- Upright that holds the outer bearing of a pinion shaft. It stands on a welded bracket's foot plate.
- Datum: the shaft's axis, 175 mm above the foot plate.
- Bearing: a bought two-bolt flanged housing, self-aligning, for a 25 mm shaft. Its 16 mm holes are 99 mm apart, one above the other. It sits on the side away from the gears.
- The pinion's teeth begin 24 mm from the housing's seat.
- A reducer farther back is held by four screws, 46 mm to each side of the axis and 46 mm above and below it. A straight hex key must reach them past this upright.
- Load: 5.2 kN across the shaft, in either direction.
- Greasy, under a hood. 40 a year.

The bearing aligns itself and its housing holes leave 2 mm each way round an M12 bolt. The upright therefore needs no machined seat: the shaft finds its place and the housing is bolted there. A laser-cut S235 plate, welded to the foot, is enough.

It is 15 mm thick, which leaves 9 mm to the pinion and gives the two M12 threads 15 mm of length. The width is 76 mm. The reducer's screws lie 46 mm off the axis, so the middle of a key passes 8 mm outside the edge.

If the whole load acts sideways, it bends the plate in its own plane at the foot: 5200 N x 175 mm / (15 x 76² / 6) = 63 MPa.

A 40 mm hole clears the shaft by 7.5 mm all round. The plate ends 70 mm above the axis, beyond the upper bolt, with its corners rounded to 20 mm.

CAD program (build123d, mm):

```python
"""Bracket front. About the pinion's axis; narrow, so that a key reaches the reducer's screws past it. The flanged bearing aligns itself, and is bolted where the stub puts it."""

import math
from build123d import *

AXIS_Z = 1000
TOP_Z = 915
MODULE = 4
GEAR_TEETH = 90
PINION_TEETH = 18
CENTRES, PINION_ANGLE = MODULE * (GEAR_TEETH + PINION_TEETH) / 2, 30
PINION_Z = AXIS_Z + CENTRES * math.sin(math.radians(PINION_ANGLE))
STUB_D = 25
FLANGED_PITCH = 99
UPRIGHT_T = 15
FRONT_UPRIGHT_W = 76
FRONT_UPRIGHT_TOP = 70
BRACKET_T = 18


def through(d, places, z=0):
    with Locations(*[(x, y, z) for x, y in places]):
        Hole(d / 2)


UPRIGHT_H = PINION_Z - TOP_Z - BRACKET_T
FLANGED_HOLES = [(0, i * FLANGED_PITCH / 2) for i in (-1, 1)]

with BuildPart() as front:
    with BuildSketch() as outline:
        with Locations((0, -UPRIGHT_H)):
            Rectangle(FRONT_UPRIGHT_W, UPRIGHT_H + FRONT_UPRIGHT_TOP, align=(Align.CENTER, Align.MIN))
        fillet(outline.vertices().group_by(Axis.Y)[-1], 20)
    extrude(amount=UPRIGHT_T)
    through(STUB_D + 15, [(0, 0)])
    through(12, FLANGED_HOLES)  # M12

result = front.part
```
